- The step of a fixed ladder that leads to a service platform on a gantry.
- Neighbours: two upright tubes, 35 mm square, with their centres 420 mm apart. The rungs follow each other every 280 mm.
- Load: a fitter with tools, 1.5 kN, on one foot at mid-length.
- Boots may be greasy, and the ladder stands in welding dust.
- 276 a year, over three ladders per system.

Between the uprights' faces there are 420 − 35 = 385 mm, which is the rung's length. A square tube gives the boot a flat tread and needs only two straight saw cuts; a round one would have less flat to stand on.

The section is 25 by 25 by 2 mm in S235. Taken as simply supported, 1.5 kN in the middle gives 1,500 × 385 / 4 = 144 N m, and about 120 MPa. That is half the yield stress, and the welded ends lower it further. A 20 mm tube with the same wall would be at more than 180 MPa, too near yield for a step that people trust.

The corners are rounded to 4 mm, which is kinder to hands.

They leave a flat of 25 − 2 × 4 = 17 mm to stand on. With paint alone it would be smooth, and a greasy boot could slip off it, so the top flat gets an epoxy coat strewn with 0.5 to 1 mm grit, from upright to upright. It is laid on once the ladder is welded, since the heat would burn it off at the ends. The lowest rung lies under a step plate, whose designer is asked for the same coat on the plate's top.

CAD program (OpenSCAD, mm):

```openscad
// Rung.

$fn = 96;

eps = 0.01;

// [w, h, wall, r]
tube_25 = [25, 25, 2, 4];
tube_35 = [35, 35, 3, 8];
ladder_half = 210;

tube = tube_25;  // its top flat is coated with epoxy and grit once the ladder is welded
length = 2 * ladder_half - tube_35[0];

module rounded_rect(w, h, r) {
    offset(r) square([w - 2 * r, h - 2 * r], center = true);
}

module box_tube(tube, length) {
    w = tube[0];
    h = tube[1];
    wall = tube[2];
    r = tube[3];

    difference() {
        linear_extrude(length) rounded_rect(w, h, r);
        translate([0, 0, -eps])
            linear_extrude(length + 2 * eps)
                rounded_rect(w - 2 * wall, h - 2 * wall, r - wall);
    }
}

box_tube(tube, length);
```
